The payload rails stand level, but the shell they stand on slopes. Design the foot between them.

Coordinates are y from the centreline and z from the ground. The shell's surface leaves y 90, z 325 and falls outward at 14°. A steel tab supports it from below between 12 and 66 mm down that slope, over about 20 mm of the vehicle's length, and holds an M6 nut 26 mm down the slope, square to it. The welded frame puts that nut up to 1 mm off in any direction. The rail is 30 x 30, centred on y 148, with its underside at z 343; an M6 screw comes down through its middle and reaches 14 mm into the foot. The foot must be tightened with the rail in place. It carries 190 N standing, and 570 N down or up at a shock. Outdoors, washed. 120 a year.

Every face of this foot runs straight through its thickness, so I cut the side view by laser from 19 mm 6061 plate. Only the holes are left to drill, in a jig.

The underside lies on the slope over the tab's full 54 mm, and the top is level at z 343. The rail's screw at y 148 still stands above the tab, so the load goes straight down into steel. Its thread is 16 mm deep.

A toe, 8.5 mm thick, reaches inward to the shell's nut. That keeps the screw inboard of the rail, where a hex key passes it even along the tilted axis. The hole is 8 mm for an M6, which gives the 1 mm each way.

An upward shock is the worst case: 570 N × 33 mm = 19 N m at the toe's hole. The section left there is 11 x 8.5 mm, or 133 mm³, so it sees about 140 MPa against a yield near 276. The foot is tumbled and painted.

CAD program (build123d, mm):

```python
"""Rail foot."""

import math
from build123d import *

TAB_FROM = 12
TAB_TO = 66
TAB_SCREW = 26
SHELL_Z = 325
SHELL_FLAT = 90
SHOULDER = (14, 113)
RAIL_Y = 148
RAIL_Z = 343
FOOT_W, FOOT_TOE, FOOT_THREAD, WIDE_HOLE = 19.05, 8.5, 16, 8  # wide holes take up the welded frame's scatter
PITCH = {3: 0.5, 4: 0.7, 5: 0.8, 6: 1, 8: 1.25}
CORE = {3: 2.5, 4: 3.3, 5: 4.2, 6: 5, 8: 6.8}


def sin(angle):
    return math.sin(math.radians(angle))


def cos(angle):
    return math.cos(math.radians(angle))


def outline(points):
    """A sketch through points; a third number rounds that corner."""
    area = sum(a[0] * b[1] - b[0] * a[1] for a, b in zip(points, [*points[1:], points[0]]))
    with BuildSketch(mode=Mode.PRIVATE) as flat:
        Polygon(*[p[:2] for p in points[:: 1 if area > 0 else -1]], align=None)
        for x, y, radius in [p for p in points if len(p) == 3]:
            fillet(flat.vertices().sort_by_distance((x, y, 0))[0], radius)
    return flat.sketch.faces()[0]


def slab(plane, points, thick, mode=Mode.ADD):
    """Extrudes an outline from a plane."""
    extrude(plane * outline(points), amount=abs(thick), dir=plane.z_dir * math.copysign(1, thick), mode=mode)


def drill(plane, spots, d, depth, point=False):
    """Holes into the face that the plane lies on."""
    tip = d / 2 / math.tan(math.radians(59)) if point else 0
    tool = Solid.revolve(Plane.XZ * outline([(0, 0), (d / 2, 0), (d / 2, -depth), (0, -depth - tip)]), 360, Axis.Z)
    add([plane.location * Pos(*spot) * tool for spot in spots], mode=Mode.SUBTRACT)


def tap(plane, spots, d, depth):
    """Blind tapped holes, drilled two pitches deeper."""
    drill(plane, spots, CORE[d], depth + 2 * PITCH[d], point=True)
    drill(plane, spots, d, depth)


def facing(origin, normal, across=None):
    """A plane on a face; its x is the product's x, or y on a face that looks along x."""
    return Plane(origin, x_dir=across or ((0, 1, 0) if abs(normal[0]) > 0.9 else (1, 0, 0)), z_dir=normal)


def top(z):
    return Plane.XY.offset(z)


def end(x):
    """The face at x that looks to +x: sketch x is y, sketch y is z."""
    return Plane.YZ.offset(x)


def shoulder(along, above=0):
    """y and z of a point on the shell's shoulder, from its crease down the slope."""
    return SHELL_FLAT + along * cos(SHOULDER[0]) + above * sin(SHOULDER[0]), SHELL_Z - along * sin(SHOULDER[0]) + above * cos(SHOULDER[0])


def on_shoulder(x, hand, above=0):
    """The face of the shell's shoulder at a tab's screw."""
    y, z = shoulder(TAB_SCREW, above)
    return facing((x, hand * y, z), (0, hand * sin(SHOULDER[0]), cos(SHOULDER[0])))


def rail_foot_outline():
    return [shoulder(TAB_FROM), shoulder(TAB_TO), (RAIL_Y + 10, RAIL_Z - 9, 3), (RAIL_Y + 10, RAIL_Z), (RAIL_Y - 15, RAIL_Z), (*shoulder(TAB_SCREW + 13, FOOT_TOE), 3), (*shoulder(TAB_FROM, FOOT_TOE), 3)]


with BuildPart() as foot:
    slab(end(-FOOT_W / 2), rail_foot_outline(), FOOT_W)
    drill(on_shoulder(0, 1, FOOT_TOE), [(0, 0)], WIDE_HOLE, FOOT_TOE)
    tap(top(RAIL_Z), [(0, RAIL_Y)], 6, FOOT_THREAD)

result = foot.part
```
